The control door of a robot's electrical cabinet closes flush with the wall. Behind the opening something must carry the door's seal and give the latches a hold. Depths count inward from the door's outer face.

- Cabinet wall: 2 mm steel, with an opening of 304 × 499 mm.
- Door: 300 × 495 mm, 2 mm thick.
- Seal: hollow rubber, 8 mm wide and 9.5 high when free; the closed door should squeeze it to 8.
- Latches: two tongues on one long side. They reach to 1 mm inside the door's edge, with their gripping faces at a depth of 12.1 mm.
- Hinge nuts stand on the wall's inner face, no nearer than 161 mm to the door's upright middle line.
- Dust and splashes to IP54. Wires and hands pass through.
- 150 a year.

The seal needs a level ledge all round at a depth of 10 mm: 2 for the door and 8 for the squeezed rubber. A shallow pan with its middle cut out gives that in one piece.

It is 2 mm DC01, laser-cut, with four walls bent up. They stand 10 mm high overall and meet the cabinet wall, where they are welded. Inside it measures 306 × 501 mm, 1 mm more than the opening on each side, so the walls hide behind the edge. Outside it is 310 mm wide, 155 from the middle, and stays 6 mm off the hinge nuts.

The cut-out is 280 × 475 mm. That leaves a ledge 13 mm wide, enough for the 8 mm seal. The ledge's back lies at 12 mm, just before the latch tongues, and they lap it by 9 mm. So the latches pull the door directly against its seal. The pan's corners are welded shut, or water would pass the seal there.

Left as the laser cuts them, the cut-out's edges would be sharp and cut the wires and hands that pass through. So both edges are brushed to a round of 0.4 mm before the walls are bent. The seal still lies on flat steel, and 8.6 of the tongues' 9 mm lap is flat.

CAD program (OpenSCAD, mm):

```openscad
// Door frame.

$fn = 96;

DOOR_W = 300;
DOOR_GAP = 2;
CAB_T = 2;
CONTROL_H = 495;
REBATE_DEPTH = 10;
REBATE_LAP = 10;
EDGE_BREAK = 0.4;  // of the cut-out, brushed before bending
eps = 0.01;

function arc(centre, r, from, to, steps = $fn / 4) =
    [for (i = [0:steps])
        let (a = from + (to - from) * i / steps)
        centre + r * [cos(a), sin(a)]];

// Sheet of thickness t with both sides bent up to the inside radius r; across is taken inside.
module bent(across, depth, t, r, length) {
    x = across / 2 - r;
    z = t + r;
    linear_extrude(length, center = true)
        polygon(concat(
            [[-x - r - t, depth]],
            arc([-x, z], r + t, 180, 270),
            arc([x, z], r + t, 270, 360),
            [[x + r + t, depth], [x + r, depth]],
            arc([x, z], r, 360, 270),
            arc([-x, z], r, 270, 180),
            [[-x - r, depth]]
        ));
}

// A tray with its floor on z = 0 and four walls bent up; length and width are taken inside.
module pan(length, width, depth, t) {
    rotate([90, 0, 0]) bent(length, depth, t, t, width - 2 * t);
    rotate([90, 0, 90]) bent(width, depth, t, t, length - 2 * t);
}

// A cut-out with round corners through a floor of thickness t, its rims rounded by edge.
module opening(length, width, radius, t, edge) {
    side = concat(
        [[radius + edge, -eps]],
        arc([radius + edge, edge], edge, 270, 180, 8),
        arc([radius + edge, t - edge], edge, 180, 90, 8),
        [[radius + edge, t + eps]]
    );
    for (i = [0:len(side) - 2])
        hull()
            for (x = [-1, 1], y = [-1, 1])
                translate([x * (length / 2 - radius), y * (width / 2 - radius), 0])
                    rotate_extrude()
                        polygon([[0, side[i].y], side[i], side[i + 1], [0, side[i + 1].y]]);
}

// A rebate behind the control door's opening: its floor carries the seal, and the latches draw against its back.
//
// z = 0 is the floor's back, at a depth of 12 from the door's outer face, and z points outward.
module door_frame() {
    difference() {
        pan(DOOR_W + 2 * DOOR_GAP + 2, CONTROL_H + 2 * DOOR_GAP + 2, REBATE_DEPTH, CAB_T);
        // wires and hands pass here
        opening(DOOR_W - 2 * REBATE_LAP, CONTROL_H - 2 * REBATE_LAP, 4, CAB_T, EDGE_BREAK);
    }
}

door_frame();
```
